- Side plate of a fork that holds a bar-support wheel. One cheek stands on each side of the wheel, and one of the two also carries the plunger that locks the wheel's setting.
- Datum: the wheel's axle.
- Fork back plate: its front face lies 150 mm behind the axle. It is 100 mm high, centred on the axle's height.
- Wheel: 250 mm in diameter, with 2 mm of air to each cheek.
- Axle: ends against the cheek's inner face and is held by an M10 screw.
- Plunger: thread M12 x 1.5, 105 mm above the axle. Its 6 mm pin ends 19 mm from the cheek's outer face and pulls back 6 mm by hand. It must lock the wheel, and free it when pulled.
- Height: at most 125 mm above the axle.
- Load: half the wheel's 1,450 N, so 725 N.
- 720 a year, six per machine.

The index plunger sets the thickness, not the load. With a 12 mm cheek the pin stands 19 - 12 = 7 mm out and enters the wheel by 5 mm. Pulled back 6 mm, it clears the wheel by 1 mm. In a 10 mm cheek the pulled pin would still sit 1 mm inside the wheel.

Strength follows easily. At the weld to the back plate, 725 N x 150 mm / 20,000 mm³ gives 5.4 MPa.

The cheek is laser cut from S235, which welds well, then drilled and tapped. It is 100 mm high at the root and rises to 122 mm above the axle, which leaves 11 mm of metal over the plunger's thread. An 11 mm hole takes the axle's screw.

Both cheeks have the plunger's thread, so one flat piece serves either side. There are also a 55 x 35 mm window and four 6.6 mm holes round the axle.

CAD program (CadQuery, mm):

```python
"""Fork cheek."""

import cadquery as cq

CLEAR = {3: 3.4, 4: 4.5, 5: 5.5, 6: 6.6, 8: 9, 10: 11, 12: 13.5, 16: 17.5}  # ISO 273 medium
INDEX_R = 105
FORK_BACK = 150
CHEEK_T = 12
CHEEK_LINE = [(-FORK_BACK, -50), (38, -50), (50, 10), (28, 122), (-18, 122), (-70, 50), (-FORK_BACK, 50)]
CHEEK_WINDOW_X, CHEEK_WINDOW_D, CHEEK_BOLTS = (-92, -72), 35, 50

cheek = (
    cq.Workplane("XZ")
    .polyline(CHEEK_LINE)
    .close()
    .extrude(CHEEK_T / 2, both=True)
    .faces("<Y")
    .workplane(origin=(0, 0, 0))
    .pushPoints([(0, 0)])
    .hole(CLEAR[10])
    .pushPoints([(0, INDEX_R)])
    .hole(12)  # M12 x 1.5 for the index plunger
    .polarArray(CHEEK_BOLTS / 2, 45, 360, 4)
    .hole(CLEAR[6])
    .pushPoints([(sum(CHEEK_WINDOW_X) / 2, 0)])
    .slot2D(CHEEK_WINDOW_X[1] - CHEEK_WINDOW_X[0] + CHEEK_WINDOW_D, CHEEK_WINDOW_D)
    .cutThruAll()
)

result = cheek
```
